Two upright 3 mm aluminium plates form the frame of a tilting mechanism, and four identical spacers hold them 30 mm apart, inside to inside. At two places the plates have 8.0 mm holes and must be lined up by the spacer. At the other two the holes are 8.4 mm. Washers of 12 x 1 mm, for M4, lie on the outer faces.

The two spacers in the larger holes also carry a rubber sleeve, 18 mm outside, with its bore made to suit you. A crank strikes it with up to 425 N, centred 9 mm from the front plate's inner face.

That comes to 8,000 spacers a year.

The crank's blow sets the strength. Carried between the plates, 425 N at 9 mm from one end bends the spacer with 2.7 N m. A 12 mm bar, hollowed there by its screw hole, sees about 16 MPa. That also leaves 3 mm of rubber under the 18 mm sleeve.

It is drawn 6061-T6 bar with both ends turned. The shoulders stand 30 mm apart and set the plates' distance. Each spigot is 7.96 mm across, so it lines the plates up in the 8.0 mm holes; in the 8.4 mm ones it is free, and the four do not fight each other.

Spigots are 2.7 mm long, 0.3 mm less than the plate, so the washer clamps the plate and not the spigot. Each end has a blind M4 thread 10 mm deep and a 0.5 mm chamfer.

The part in build123d (millimetres):

```python
"""Cheek spacer."""

from build123d import *

PLATE_T = 3
RUN = 0.04
LEAD_IN = 0.5
CHEEK_Y = (-73, -109)
SPACER_D = 12
SPACER_L = CHEEK_Y[0] - CHEEK_Y[1] - 2 * PLATE_T
SPIGOT_D = 8
SPIGOT_L = PLATE_T - 0.3
PITCH = {3: 0.5, 4: 0.7, 5: 0.8, 6: 1.0}
TAP_DEPTH = {3: 8, 4: 10, 5: 11}


def rounded(corners):
    """A polygon; a third number at a corner is its radius."""
    with BuildSketch() as outline:
        with BuildLine():
            Polyline(*[corner[:2] for corner in corners], close=True)
        make_face()
        for x, y, radius in (corner for corner in corners if len(corner) == 3):
            fillet(outline.vertices().sort_by_distance((x, y, 0))[0], radius)
    return outline.sketch


def half_section(*corners):
    """The section of a turned piece, from (radius, z) corners."""
    return Plane.XZ * rounded(corners)


def drilled_depth(d, depth):
    """How deep the tap drill's full diameter goes under a thread of this depth."""
    return depth + 3 * PITCH[d]


def tapped_hole(d, depth=None):
    """A blind tapped hole, down from z = 0."""
    depth = depth or TAP_DEPTH[d]
    core, floor = (d - PITCH[d]) / 2, -drilled_depth(d, depth)
    with BuildPart(mode=Mode.PRIVATE) as hole:
        revolve(half_section((0, 0), (0, floor - 0.6 * core), (core, floor), (core, -depth), (d / 2, -depth), (d / 2, 0)), Axis.Z)
    return hole.part


r, spigot = SPACER_D / 2, (SPIGOT_D - RUN) / 2
end = [(r, 0), (spigot, 0), (spigot, LEAD_IN - SPIGOT_L), (spigot - LEAD_IN, -SPIGOT_L), (0, -SPIGOT_L)]
with BuildPart() as spacer:
    revolve(half_section(*end, *[(x, SPACER_L - z) for x, z in reversed(end)]), Axis.Z)
    with Locations(Pos(0, 0, SPACER_L + SPIGOT_L), Location((0, 0, -SPIGOT_L), (180, 0, 0))):
        add(tapped_hole(4), mode=Mode.SUBTRACT)

result = spacer.part
```
